A steering cylinder is anchored under the floor of a side beam, and we need the upright plate that ties its two lugs to that floor. Datum: the steering axis, x outward, y rearward, z up from the ground.

The anchor pin stands upright at (−130, 720). Its lugs are 10 mm plates, centred at z 1,385.5 and 1,427.5, and they cover x −170 to −90 and y 688 to 784. The floor's underside is at z 1,460. A cross plate stands against the rear, at y 784, and reaches down to z 1,374. Behind it a 10 mm rib, centred on x −130 and welded to cross plate and floor, runs from y 794 to 958. The cylinder runs forward from the pin and swings a few degrees each way.

It pushes with up to 35 kN and pulls with 24, many times an hour. Spray from the wheel gets in. Sixty a year.

The lugs hang in the air below the floor, and the cylinder's thrust runs level with them. A plate standing along the thrust carries it to the floor in shear, where a plate across it would bend.

So the fin lies lengthwise against the lugs' outer edges, from x −90 to −80, and is as long as they are, 96 mm. It reaches from the floor down to z 1,374, which is 6.5 mm below the lower lug and leaves a ledge for the weld. Laser-cut S355 of 10 mm matches the lugs. Even if it took the whole 35 kN by itself, the shear would be 35,000 / (96 × 10) = 36 MPa. The thrust runs 53.5 mm below the floor, and would bend the fin's root to 35,000 × 53.5 × 6 / (10 × 96²) = 122 MPa. That is a third of the yield point, but with the pull the root's weld would swing through 205 MPa many times an hour, and crack in time. Nor could the fin hold the twist alone: the thrust also runs 45 mm to its side, which would make 35,000 × 45 × 3 / (96 × 10²), or some 490 MPa in shear. The rib behind the cross plate stands in line with the pin and is 164 mm long, so the whole thrust would bend its root to only 35,000 × 53.5 × 6 / (10 × 164²) = 42 MPa. It keeps the twist and most of the bending off the fin, so the lugs must never be loaded without it.

The front edge stops 32 mm ahead of the pin, so the barrel lies in front of it and can swing. The free lower corner there is rounded to 8 mm.

The model, in OpenSCAD:

```openscad
// Anchor fin, drawn with its middle at x = 0; in the beam that is x = -85.
// y is from the steering axis and z from the ground, as in the brief.

$fn = 96;

PLATE = 10;
UNDER = 1460;
ANCHOR = [-130, 720];
ANCHOR_LUG = [80, 96];
ANCHOR_NOSE = 32;
ANCHOR_FOOT = 1374;
FOOT_RADIUS = 8;

ANCHOR_FRONT = ANCHOR[1] - ANCHOR_NOSE;
ANCHOR_BACK = ANCHOR_FRONT + ANCHOR_LUG[1];

// The fin's side view: x is the part's y, y is its z.
module outline() {
    hull() {
        translate([ANCHOR_FRONT + FOOT_RADIUS, ANCHOR_FOOT + FOOT_RADIUS])
            circle(r = FOOT_RADIUS);
        polygon([
            [ANCHOR_FRONT, UNDER],
            [ANCHOR_BACK, ANCHOR_FOOT],
            [ANCHOR_BACK, UNDER]
        ]);
    }
}

rotate([90, 0, 90])
    linear_extrude(height = PLATE, center = true)
        outline();
```
